Sewing threads pass through a small eye holder that has to hang out to the side of a mast. This arm joins the two.

Datum: the middle of the mast clamp's bore, which lies level.

- The clamp's bore is 8.1 mm in diameter and 26 mm long, with a set screw.
- The eye holder has an upright bore, also 8.1 mm, 16 mm long, with a set screw. Its middle is 231 mm out and 26 mm below the datum.
- Both must be free to slide and turn for adjustment.
- The holder carries a bar with the thread eyes, the farthest of them 103 mm further out than the holder's middle. A snagged thread may pull down with 10 N there, and the holder should then move by no more than 2 mm.
- No edge may catch thread.
- Needed: 60 a year.

Both holders clamp on a round bore of 8.1 mm, so one 8 mm steel rod with a single bend joins them, with no weld or joint.

Stiffness is sufficient. From the clamp's face the rod overhangs 218 mm, and 10 N bends it 10 × 218³/(3EI) = 0.8 mm. As the farthest eye lies 103 mm beyond the holder, the pull's moment adds 10 × 103 × 218²/(2EI) = 0.6 mm, so the holder moves 1.4 mm in all.

The bend has a centreline radius of 16 mm, twice the rod's diameter, which mild steel takes cold. It leaves 24 mm of straight rod in the lower leg. The 16 mm holder fits on that with 2 mm above it and 6 mm below, so it can be shifted a little. At the other end the rod passes 6 mm beyond the clamp.

Zinc plating keeps the rod smooth for thread and free of rust.

Both ends of the rod are rounded with a radius of 1 mm before plating, as the sharp edges of a square cut can catch thread.

CAD program (CadQuery, mm):

```python
"""Thread guide arm. Its origin is the rod's end beyond the clamp, 19 mm behind the brief's datum; x points out to the eye holder, z up."""

import cadquery as cq

THREAD_ROD_D = 8
THREAD_ROD_R = 16
GUIDE_ARM_L = 250
GUIDE_ARM_DROP = 40
GUIDE_ARM_END_R = 1  # a sharp end can catch thread

path = (
    cq.Workplane("XZ")
    .moveTo(0, 0)
    .lineTo(GUIDE_ARM_L - THREAD_ROD_R, 0)
    .tangentArcPoint((GUIDE_ARM_L, -THREAD_ROD_R), relative=False)
    .lineTo(GUIDE_ARM_L, -GUIDE_ARM_DROP)
)

result = (
    cq.Workplane("YZ")
    .circle(THREAD_ROD_D / 2)
    .sweep(path)
    .faces("%PLANE")
    .edges()
    .fillet(GUIDE_ARM_END_R)
)
```
